- Keeps rain off the contacts of a drone's battery plug while the battery is in.
- Datum: the socket's centre, on its upper face.
- The socket is 44 × 12 mm and stands flush in a plastic collar, whose opening is 45 × 13 mm.
- The plug's flat face, 52 mm wide, comes down and stops 2 mm above the socket.
- Two 6 mm power pins pass at ±14 mm along the length. A signal blade of 10 × 3 mm passes in the middle. Their wells are 0.25 mm larger a side.
- 44 V between the power pins. Water must not bridge the contacts.
- The battery is changed after flights, so the seal is squeezed and freed often.
- 400 a year.

The 2 mm gap needs something soft that springs back each time the battery is lifted. I choose self-adhesive closed-cell foam, which doesn't soak up water, and cut it flat by laser. At this volume a die isn't needed.

The foam is 3 mm thick, so the plug squeezes it by a third. It measures 52 × 19 mm. That covers the socket, the gap round it, and at least 3 mm of the collar on every side, where the adhesive holds.

There are three separate openings instead of one: two of 7 mm for the pins, and one of 11 × 4 mm for the blade. Each is 0.5 mm a side larger than its contact, so the contact doesn't drag the foam into the well. The 5 mm of foam left between them seals every contact by itself, and a leak at one doesn't reach the next.

CAD program (CadQuery, mm):

```python
"""Socket seal. Lies over the socket and the gap round it, and seals each contact by itself under the pack's plug."""

import cadquery as cq

PLUG_PIN = 14
PIN_D = 6
SIGNAL_BLADE = (10, 3)
PIN_PLAY = 0.25
PLUG_FACE = (52, 19)
PLUG_SEAL = 3


def plug_contacts(plane, play):
    """The room round the two power pins and the signal blade."""
    return (
        cq.Workplane(plane)
        .pushPoints([(-PLUG_PIN, 0), (PLUG_PIN, 0)])
        .circle(PIN_D / 2 + play)
        .moveTo(0, 0)
        .rect(*[side + 2 * play for side in SIGNAL_BLADE])
    )


seal = (
    cq.Workplane("XY")
    .box(*PLUG_FACE, PLUG_SEAL, centered=(True, True, False))
    .edges("|Z")
    .fillet(2)
    .cut(plug_contacts("XY", 2 * PIN_PLAY).extrude(PLUG_SEAL))
)

result = seal
```
